A pool robot needs lift high up, so that it stays upright and weighs little in water. This buoyant block stands on a flat lid at 130 mm above the floor, under a deck whose lower face is arched: 189.1 mm high at the block's middle and 188.2 mm at 35 mm along the robot from there. Each block should lift at least 1.6 N. Two pegs, 8 mm thick and 16 mm high, stand 18 mm to either side of its centre, along the robot. Four supports, 8 mm wide, are centred 28 mm along and 33 mm across from the same centre. It stays submerged to 3 m depth, year after year. The robot has two, so 40,000 are needed a year.

Foam with closed cells can't flood if it is scratched, as a hollow moulding could, so I press the block from polyethylene foam of about 0.1 g/cm³.

Between the supports there are 58 mm, and the block takes 56, with 1 mm free at each side. It is 70 mm long and 57.5 mm high, which ends 0.7 mm or more below the arched deck. That makes about 0.21 litres, and 0.21 × (1,000 − 100) × 9.81 / 1,000 = 1.85 N of lift.

Two blind holes, 7.6 mm wide at the mouth and 18 mm deep, grip the 8 mm pegs. This holds the block during assembly; afterwards the deck keeps it from rising. The sides lean by 1.5° and the top edges are rounded by 4 mm, so that it leaves its mould. It goes down between the supports with its wide end first, and it is the 1 mm free at each side that lets it in.

CAD program (build123d, mm):

```python
"""Float."""

import math
from build123d import *

DRAFT = 0.75
BOX_TOP = 130
FLOAT_SIZE = (70, 56, 8)
FLOAT_TOP = 187.5
FLOAT_PEG = 18


def slope(degrees):
    return math.tan(math.radians(degrees))


def rect(length, width, radius=0, at=(0, 0)):
    return [(at[0] + i * length / 2, at[1] + j * width / 2, radius) for i, j in ((-1, -1), (1, -1), (1, 1), (-1, 1))]


def pair(u, v):
    return [(u, v), (-u, v)]


def grown(corners, by):
    """The outline moved outward, or inward if by is negative; its radii follow."""
    points = [Vector(c[0], c[1]) for c in corners]
    way = math.copysign(1, sum(p.cross(q).Z for p, q in zip(points, points[1:] + points[:1])))
    moved = []
    for before, point, after, corner in zip(points[-1:] + points, points, points[1:] + points[:1], corners):
        a, b = (point - before).normalized(), (after - point).normalized()
        point += Vector(a.Y + b.Y, -a.X - b.X) * (way * by / (1 + a.dot(b)))
        radius = corner[2] if len(corner) > 2 else 0
        moved.append((point.X, point.Y, radius and max(radius + by * way * math.copysign(1, a.cross(b).Z), 0.3)))
    return moved


def outline(corners):
    """The face inside an outline of lines and tangent arcs."""
    points, bends = [Vector(c[0], c[1]) for c in corners], []
    for before, point, after, corner in zip(points[-1:] + points, points, points[1:] + points[:1], corners):
        back, on, radius = (before - point).normalized(), (after - point).normalized(), corner[2] if len(corner) > 2 else 0
        half = math.radians(back.get_angle(on)) / 2
        reach = radius / math.tan(half)
        bends.append((point + back * reach, point + (back + on).normalized() * (radius / math.sin(half) - radius), point + on * reach) if radius else (point,))
    edges = []
    for bend, following in zip(bends, bends[1:] + bends[:1]):
        if len(bend) > 1:
            edges.append(Edge.make_three_point_arc(*bend))
        edges.append(Edge.make_line(bend[-1], following[0]))
    return Face(Wire(edges))


def prism(corners, z0, z1, draft=DRAFT, on=Plane.XY, mode=Mode.ADD):
    """A drafted extrusion from z0 to z1 over the plane: true to its outline at z0, and narrower toward z1."""
    with BuildPart(mode=Mode.PRIVATE) as feature:
        if draft:
            loft([on.offset(z0) * outline(corners), on.offset(z1) * outline(grown(corners, -abs(z1 - z0) * slope(draft)))], ruled=True)
        else:
            extrude(on.offset(z0) * outline(corners), abs(z1 - z0), dir=on.z_dir * math.copysign(1, z1 - z0))
    return add(feature.part, mode=mode)


def turned(corners, spots=((0, 0),), on=Plane.XY, mode=Mode.ADD):
    """A profile of (radius, height) revolved about the plane's normal, at each spot."""
    with BuildPart(mode=Mode.PRIVATE) as feature:
        revolve(Plane.XZ * outline(corners), Axis.Z)
    return add([on.location * Pos(*spot) * feature.part for spot in spots], mode=mode)


def boss(d, z0, z1, spots=((0, 0),), draft=DRAFT, on=Plane.XY, mode=Mode.ADD, tip=0):
    """A round boss, d across at z0 and narrower toward z1, where its tip may be chamfered."""
    r = d / 2 - abs(z1 - z0) * slope(draft)
    end = [(r, z1 - math.copysign(tip, z1 - z0)), (r - tip, z1)] if tip else [(r, z1)]
    return turned([(0, z0), (d / 2, z0), *end, (0, z1)], spots, on, mode)


def hole(d, z0, z1, spots=((0, 0),), draft=0, on=Plane.XY):
    return boss(d, z0, z1, spots, draft, on, Mode.SUBTRACT)


FLOAT_PEGS = pair(FLOAT_PEG, 0)

with BuildPart() as block:
    prism(rect(*FLOAT_SIZE), BOX_TOP, FLOAT_TOP, 1.5)
    fillet(block.faces().sort_by(Axis.Z)[-1].edges(), 4)
    hole(7.6, BOX_TOP, BOX_TOP + 18, FLOAT_PEGS, 1)

result = block.part
```
